In this servo a gear has to turn round a fixed plastic tower and drive a pinion above it. Please design that gear; 100,000 a year.

Zero is the top of the wheel below, which is 15 mm across and overlaps yours.

- Tower on your axis: 6.4 mm across, top at 3.75 mm, with a bush up to 3.85 mm.
- Your driver, 9.0 mm away: 11 teeth, module 0.3, 20°, shift +0.4, thinned by 0.02 mm, from 0 to 2.3 mm. Backlash 0.08 mm.
- On the driver's axis, a 7.0 mm pinion from 2.3 mm up and a 14.8 mm wheel from 5.85 mm up.
- The pinion you carry has a serrated spigot, 3.53 mm across and 1.5 mm long, whose end rests on the bush. Its own shaft guides you both.

The cluster can rise 0.2 mm. It carries 0.116 N m at stall.

The teeth must sit low and the carried pinion high, with the tower between, so the gear becomes a bell. Its hub is 9.8 mm outside and 7.4 mm inside. That clears the tower by 0.5 mm and the neighbouring pinion by 9.0 − 4.9 − 3.5 = 0.6 mm.

The toothed rim has 60 − 11 = 49 teeth and a shift of −0.4. It is 1.3 mm wide and starts at 0.5 mm, so 0.5 mm of the driver's teeth is left on either side for the rise.

The roof is 1.3 mm thick with a 3.5 mm bore, 0.03 mm tight on the spigot, which stands 0.2 mm through as the thrust face. The bell is 4.85 mm tall and ends 0.5 mm below the wheel above.

The tooth force is 0.116 / 7.35 mm = 16 N. Brass C360, turned and hobbed, keeps the deep bore cheap to cut. Flank wear at stall should be tested.

The part in FreeCAD (millimetres):

```python
"""Second wheel. A bell that hangs over the tower and lifts its pinion to the wheel above.

The part's z = 0 is the underside of its toothed rim, 0.5 above the brief's zero.
The Z_ sizes are heights from the servo's underside.
"""

import math
import FreeCAD as App
import Part
from FreeCAD import Vector

EDGE = 0.2
Z_NEST = 25.7
Z_TOWER = 30.75
BUSH_PROUD = 0.1
LEAD_IN = 0.1
PRESSURE_ANGLE = 20.0


class Gear:
    """Involute teeth as the hob leaves them."""

    def __init__(self, module, teeth, shift, backlash=0.02):
        self.module = module
        self.teeth = teeth
        self.shift = shift
        self.backlash = backlash  # its share of the mesh's

    @property
    def tip_d(self):
        return self.module * (self.teeth + 2 + 2 * self.shift)

    @property
    def root_d(self):
        return self.module * (self.teeth - 2.5 + 2 * self.shift)


WHEEL = Gear(0.3, 49, -0.4, backlash=0.06)
WHEEL_1_T = 1.0
WHEEL_2_T = 1.3
WHEEL_2_BORE = 3.5
BELL_D, BELL_BORE, BELL_ROOF = 9.8, 7.4, 1.3  # tall hub of the second wheel
SPIGOT_PROUD = 0.2
WHEEL_GAP = 0.5
Z_WHEEL_1 = Z_NEST + BUSH_PROUD + SPIGOT_PROUD
Z_WHEEL_2 = Z_WHEEL_1 + WHEEL_1_T + WHEEL_GAP
BELL_H = Z_TOWER + BUSH_PROUD + SPIGOT_PROUD + BELL_ROOF - Z_WHEEL_2


def tooth_form(gear, z):
    """The section of a gear at height z, with a tooth on +x."""
    angle = math.radians(PRESSURE_ANGLE)
    pitch_r, root_r, tip_r = gear.module * gear.teeth / 2, gear.root_d / 2, gear.tip_d / 2
    base_r = pitch_r * math.cos(angle)
    thickness = gear.module * (math.pi / 2 + 2 * gear.shift * math.tan(angle)) - gear.backlash

    def half_width(r):
        roll = math.acos(min(base_r / r, 1))
        return thickness / (2 * pitch_r) + math.tan(angle) - angle - math.tan(roll) + roll

    def point(r, a):
        return Vector(r * math.cos(a), r * math.sin(a), z)

    radii, step = (root_r, (root_r + tip_r) / 2, tip_r), 2 * math.pi / gear.teeth
    arcs = []
    for k in range(gear.teeth):
        rise = [point(r, k * step - half_width(r)) for r in radii]
        fall = [point(r, k * step + half_width(r)) for r in reversed(radii)]
        arcs.append(Part.Arc(*rise))
        arcs.append(Part.Arc(rise[-1], point(tip_r, k * step), fall[0]))
        arcs.append(Part.Arc(*fall))
        arcs.append(Part.Arc(fall[-1], point(root_r, (k + 0.5) * step), point(root_r, (k + 1) * step - half_width(root_r))))
    return Part.Face(Part.Wire([arc.toShape() for arc in arcs]))


bell = Part.makeCylinder(BELL_D / 2, BELL_H)
bell = bell.makeChamfer(EDGE, [e for e in bell.Edges if e.BoundBox.ZMin > BELL_H - EDGE])

wheel = tooth_form(WHEEL, 0).extrude(Vector(0, 0, WHEEL_2_T))
wheel = wheel.fuse(bell).removeSplitter()
wheel = wheel.cut(Part.makeCylinder(BELL_BORE / 2, BELL_H - BELL_ROOF))
wheel = wheel.cut(Part.makeCylinder(WHEEL_2_BORE / 2, BELL_H))
wheel = wheel.cut(Part.makeCone(WHEEL_2_BORE / 2, WHEEL_2_BORE / 2 + LEAD_IN, LEAD_IN, Vector(0, 0, BELL_H - LEAD_IN)))

result = wheel
Part.show(result)
```
